Under the robot's push button sits a small tactile switch. We need one part between them that lifts the button, gives the finger a soft feel, and presses the switch without crushing it.

All heights are from the lamp board's top face, on the switch's centre. The switch is 5.1 mm square and 1.2 mm high; its key is 2 mm across, stands at 1.5 mm, moves 0.25 mm and needs 1.6 N. The button ends in a tube above it, 6.7 mm outside and 4.7 mm inside, whose end is 5.4 mm up at rest and 4.4 mm when pressed. A hard stop elsewhere ends the stroke there, even in a slap.

The finger should feel a little over 3 N in all. There must be no rattle at rest. The part should stay on the button when the hat is taken off. 20,000 a year.

The button moves 1 mm but the switch only 0.25 mm, so something soft must take up the difference. One silicone pressing of 50 Shore A does this and is the return spring too.

Its base is a ring of 12 mm that stands on the board round the switch. A sloping web, 0.57 mm thick, carries the middle and lifts the button. The pad is 5.8 mm high in a space of 5.4 mm, and this 0.4 mm of preload stops any rattle.

A nub hangs inside, 0.25 mm above the key at rest. It should trip the switch at about 0.75 mm of stroke, then squash for the rest. I estimate 1.7 N for the web, so the finger feels 3.3 N with the switch; that has to be tested.

On top, a plug of 5.1 mm squeezes into the 4.7 mm tube and keeps the pad on the button. A slot across the base lets air out.

The model, in FreeCAD:

```python
"""Return pad. Silicone of 50 Shore A. Its web lifts the button; its nub trips the switch at 0.75 of the stroke, and takes up the rest.
The finger then feels 3.3 N: 1.7 of the web and 1.6 of the switch."""

import FreeCAD as App
import Part
from FreeCAD import Vector

RUBBER_GRIP = 0.4
STEM_BORE = 4.7
STEM_PLUG_L = 1.8
KEY_H = 1.5
PAD_H, PAD_PRELOAD, NUB_GAP = 5.8, 0.4, 0.25
NUB_Z = PAD_PRELOAD + KEY_H + NUB_GAP
PAD_OUTSIDE = [(6, 0), (6, 1.7), (5.4, 1.7), (3.4, 3.8), (3.4, PAD_H), (0, PAD_H)]
PAD_INSIDE = [(0, NUB_Z), (1, NUB_Z), (1.8, 3.6), (2.8, 3.6), (4.8, 1.5), (4.8, 0)]

points = [Vector(x, 0, z) for x, z in PAD_OUTSIDE + PAD_INSIDE]
profile = Part.Face(Part.makePolygon(points + points[:1]))
pad = profile.revolve(Vector(0, 0, 0), Vector(0, 0, 1), 360)

plug = Part.makeCylinder((STEM_BORE + RUBBER_GRIP) / 2, STEM_PLUG_L, Vector(0, 0, PAD_H))
pad = pad.fuse(plug).removeSplitter()
top_edges = [e for e in pad.Edges if e.CenterOfMass.z > PAD_H + STEM_PLUG_L - 0.01]
pad = pad.makeChamfer(0.5, top_edges)

vent_l = 2 * PAD_OUTSIDE[0][0] + 2  # runs out past the rim on both sides
vent = Part.makeBox(1.5, vent_l, PAD_PRELOAD + 0.4, Vector(-1.5 / 2, -vent_l / 2, 0))
pad = pad.cut(vent)  # lets the air out

result = pad
Part.show(result)
```
